This end shield closes the drive end of an 11 kW motor, holds its main bearing and presents the standard flange to the driven machine. Measured back from the flange face: spigot 250 x 5 forward, rim 350, four 18.5 holes on 300 at 45 degrees; a 6309 bearing (100 x 25) from 51 to 76, held against forward movement; the motor frame's face at 74, with a 262 register 7 deep and four M10 x 35 bolts on a 282 circle, also at 45 degrees, entered from the flange side. An outer seal cap seats at 35 (85 spigot, three M6 on a 100 circle), and an inner cap clamps the bearing from behind (three M6 on a 120 circle). The bearing loads it with 3,650 N. Grease must reach the bearing from outside and leave below. It lives in dust and water jets; 6,000 are needed yearly.

Flange and frame bolts share the same angles and nearly the same radius, so the shield needs a waist between them. A drum 256 mm across joins the 13 mm flange to four bolting ears 12 thick. Between them stay 49 mm, and an M10 x 35 bolt with its head needs 41.4.

I sand cast it in iron, with a ring core for the waist. The drum's wall is 12 to 13 mm ahead of its floor and 6 to 7 behind it, the floor is about 8, and four ribs of 7 tie flange to rim. Bearing seat and frame register are turned to H7 and js6, since their concentricity sets the rotor's place.

The bore steps from 100 to 85 at 51 mm, which gives the bearing its shoulder and the outer cap its seat. The hub ends at 80.6, short of the inner cap's plate, so that the cap presses on the ring. The outer cap's bolt holes are blind, to keep water out. Two drilled ducts with M8 mouths, one on top and one below, run through ribs to the space ahead of the bearing.

The part in CadQuery (millimetres):

```python
"""Flange shield, built about z, which runs back from the flange face; y is up in the motor."""

import math
import cadquery as cq

EDGE_BREAK = 0.5  # on the cut edges that a hand meets
FLANGE_R, FLANGE_T, FLANGE_CIRCLE_R, FLANGE_HOLE = 175, 13, 150, 18.5
SPIGOT_R, SPIGOT_H, MOUTH_R, MOUTH_DEPTH = 125, 5, 118.5, 3
FRONT = 74
FRAME_R = 137
REGISTER_R = 131
REGISTER_L = 7
LUG_SQUARE = 234
LUG_R = 154
BOLT_CIRCLE_R = 141
BEARINGS = {6309: (50, 25, 31.3, 8.7), 6209: (42.5, 19, 28.9, 6)}  # outer radius, width, radii of inner ring and balls
(DRIVE_BEARING_R, DRIVE_BEARING_W), BEARING_R = BEARINGS[6309][:2], BEARINGS[6209][0]
FRONT_BEARING = 51
CAP_SEAT = 35
CAP_R = 50
CAP_EAR_R = 8
CAP_SPIGOT_H = 5
CAP_THREAD = 11
CAP_DRILL = 13
DRIVE_CAP_R = 60
DRIVE_CAP_GAP = 0.4
SHIELD_R, SHIELD_WALL, SHIELD_RIM, HUB_R = 128, 7, 5, 59
FRONT_EAR_T = 12
DISH_FLOOR = 44
RIB_ANGLE = 30
RIB_T = 7
RIB_R = 160
EAR_BREAK = [(LUG_R - EDGE_BREAK, FRONT), (LUG_R + 1, FRONT - EDGE_BREAK - 1)]  # bevels the ears' rear edge, which a notch in the motor frame lays open to a lever
DRIVE_HUB_R = DRIVE_CAP_R + CAP_EAR_R
FRONT_HUB = (CAP_SEAT, FRONT_BEARING + DRIVE_BEARING_W + CAP_SPIGOT_H - DRIVE_CAP_GAP)
DUCT_ANGLES, DUCT_THREAD, DUCT_RIB_W, DUCT_RIB_H = (90, 300), 8, 17, 6.5
FRONT_DUCT = (44.5, 5, 87.5)
CLEARANCE = {5: 5.5, 6: 6.6, 10: 11}
TAP_DRILL = {5: 4.2, 6: 5, 8: 7, 10: 8.5, 12: 10.2, 16: 14, 32: 30.5}


def radial(r, angle, z):
    """A plane that faces away from the axis."""
    x, y = math.cos(math.radians(angle)), math.sin(math.radians(angle))
    return cq.Plane(origin=(r * x, r * y, z), xDir=(0, 0, 1), normal=(x, y, 0))


def ducts(z, lean, length):
    """The mouths of a shield's two grease ducts."""
    return [
        radial(BEARING_R, angle, z).location * cq.Location((0, 0, 0), (0, 1, 0), lean) * cq.Location((0, 0, length))
        for angle in DUCT_ANGLES
    ]


def revolved(*corners):
    """A solid of revolution about z from corners (r, z), or (r, z, radius) where they are rounded."""
    profile = cq.Sketch().polygon([c[:2] for c in (*corners, corners[0])])
    for r, z, radius in [c for c in corners if len(c) == 3]:
        profile = profile.reset().vertices(cq.selectors.NearestToPointSelector((r, z, 0))).fillet(radius)
    return cq.Workplane("XZ").placeSketch(profile.reset()).revolve(360, (0, 0, 0), (0, 1, 0))


def tapped(thread, length, depth, point=118):
    """A blind thread below z = 0, with its core hole."""
    core = TAP_DRILL[thread] / 2
    return revolved(
        (0, 0), (thread / 2, 0), (thread / 2, -length), (core, -length), (core, -depth),
        (0, -depth - core / math.tan(math.radians(point / 2))),
    ).val()


def at_rib_foot(edge):
    """Whether an edge is where a rib meets the flange or the shield's wall."""
    c, a = edge.Center(), math.radians(RIB_ANGLE)
    along = abs(c.x) * math.cos(a) + abs(c.y) * math.sin(a)
    across = abs(c.y) * math.cos(a) - abs(c.x) * math.sin(a)
    return along > SHIELD_R - 1 and abs(across) < RIB_T / 2 + 0.1 and (c.z < FLANGE_T + 5 or along < SHIELD_R + 0.5)


def flange_shield_body():
    """The flange shield before it is drilled."""
    room, rim, end = SHIELD_R - SHIELD_WALL, FRONT - SHIELD_RIM, FRONT + REGISTER_L
    shield = revolved(
        (BEARING_R + 1, FRONT_HUB[0]), (HUB_R, FRONT_HUB[0]), (HUB_R + 2, FRONT_HUB[0] + 3),
        (MOUTH_R - 3.5, DISH_FLOOR, 12), (MOUTH_R - 2, MOUTH_DEPTH), (MOUTH_R, MOUTH_DEPTH),
        (MOUTH_R, EDGE_BREAK - SPIGOT_H), (MOUTH_R + EDGE_BREAK, -SPIGOT_H),
        (SPIGOT_R - 1, -SPIGOT_H), (SPIGOT_R, 1 - SPIGOT_H), (SPIGOT_R, 0),
        (FLANGE_R - 1, 0), (FLANGE_R, 1), (FLANGE_R, FLANGE_T - EDGE_BREAK), (FLANGE_R - EDGE_BREAK, FLANGE_T),
        (SHIELD_R, FLANGE_T, 5), (SHIELD_R, end), (room + 1.5, end), (room, DISH_FLOOR + 8, 8),
        (DRIVE_HUB_R + 1, FRONT_HUB[0] + 12, 5), (DRIVE_HUB_R, FRONT_HUB[1]),
        (DRIVE_BEARING_R + 1, FRONT_HUB[1]), (DRIVE_BEARING_R, FRONT_HUB[1] - 1),
        (DRIVE_BEARING_R, FRONT_BEARING), (BEARING_R, FRONT_BEARING), (BEARING_R, FRONT_HUB[0] + 1),
    )

    rib = (
        cq.Workplane("XZ")
        .polyline([(SHIELD_R - 2, FLANGE_T - 1), (RIB_R, FLANGE_T - 1), (FRAME_R - 1, rim + 1), (SHIELD_R - 2, rim + 1)])
        .close()
        .extrude(RIB_T / 2, both=True)
    )
    for turn in (0, 180):
        for side in (-1, 1):
            shield = shield.union(rib.rotate((0, 0, 0), (0, 0, 1), turn + side * RIB_ANGLE))
    shield = shield.edges().filter(at_rib_foot).fillet(2.5)

    shield = shield.union(revolved(
        (SHIELD_R - 1, rim - 2), (SHIELD_R + 2, rim), (FRAME_R, rim), (FRAME_R, FRONT), (REGISTER_R, FRONT),
        (REGISTER_R, end - 1), (REGISTER_R - 1, end), (SHIELD_R - 1, end),
    ))
    lugs = (
        cq.Sketch()
        .rect(LUG_SQUARE, LUG_SQUARE)
        .circle(LUG_R, mode="i")
        .vertices()
        .fillet(6)
        .reset()
        .circle(SHIELD_R - 2, mode="s")
    )
    shield = shield.union(cq.Workplane("XY", origin=(0, 0, FRONT)).placeSketch(lugs).extrude(-FRONT_EAR_T))

    # bosses and inner ribs for the grease ducts
    boss = cq.Solid.makeCone(DUCT_RIB_W / 2, DUCT_RIB_W / 2 - 1, 6, pnt=cq.Vector(0, 0, -6))
    duct_rib = (
        cq.Workplane("XY", origin=(0, 0, -5))
        .polyline([
            (-3, -DUCT_RIB_W / 2), (DUCT_RIB_H + 1, 2 - DUCT_RIB_W / 2),
            (DUCT_RIB_H + 1, DUCT_RIB_W / 2 - 2), (-3, DUCT_RIB_W / 2),
        ])
        .close()
        .extrude(DRIVE_CAP_R - SHIELD_R + 5)
        .val()
    )
    mouths = ducts(*FRONT_DUCT)
    for tool in (boss, duct_rib):
        for mouth in mouths:
            shield = shield.union(cq.Workplane(obj=tool.moved(mouth)))
    return shield


shield = flange_shield_body().cut(revolved(*EAR_BREAK, (LUG_R + 1, FRONT)))

flange_hole = revolved(
    (0, 0), (FLANGE_HOLE / 2 + EDGE_BREAK, 0), (FLANGE_HOLE / 2, EDGE_BREAK), (FLANGE_HOLE / 2, FLANGE_T), (0, FLANGE_T)
).val()
shield = shield.cut(
    cq.Workplane("XY")
    .polarArray(FLANGE_CIRCLE_R, 45, 360, 4)
    .eachpoint(lambda place: flange_hole.moved(place), True)
)
shield = shield.cut(
    cq.Workplane("XY", origin=(0, 0, FRONT - FRONT_EAR_T))
    .polarArray(BOLT_CIRCLE_R, 45, 360, 4)
    .circle(CLEARANCE[10] / 2)
    .extrude(FRONT_EAR_T)
)

cap_hole = tapped(6, CAP_THREAD, CAP_DRILL)
upwards = cq.Location((0, 0, 0), (1, 0, 0), 180)
shield = shield.cut(
    cq.Workplane("XY", origin=(0, 0, FRONT_HUB[0]))
    .polarArray(CAP_R, 30, 360, 3)
    .eachpoint(lambda place: cap_hole.moved(place * upwards), True)
)
shield = shield.cut(
    cq.Workplane("XY", origin=(0, 0, FRONT_HUB[1]))
    .polarArray(DRIVE_CAP_R, 30, 360, 3)
    .eachpoint(lambda place: cap_hole.moved(place), True)
)

duct_hole = tapped(8, DUCT_THREAD, FRONT_DUCT[2] + 1)
for mouth in ducts(*FRONT_DUCT):
    shield = shield.cut(cq.Workplane(obj=duct_hole.moved(mouth)))

result = shield
```
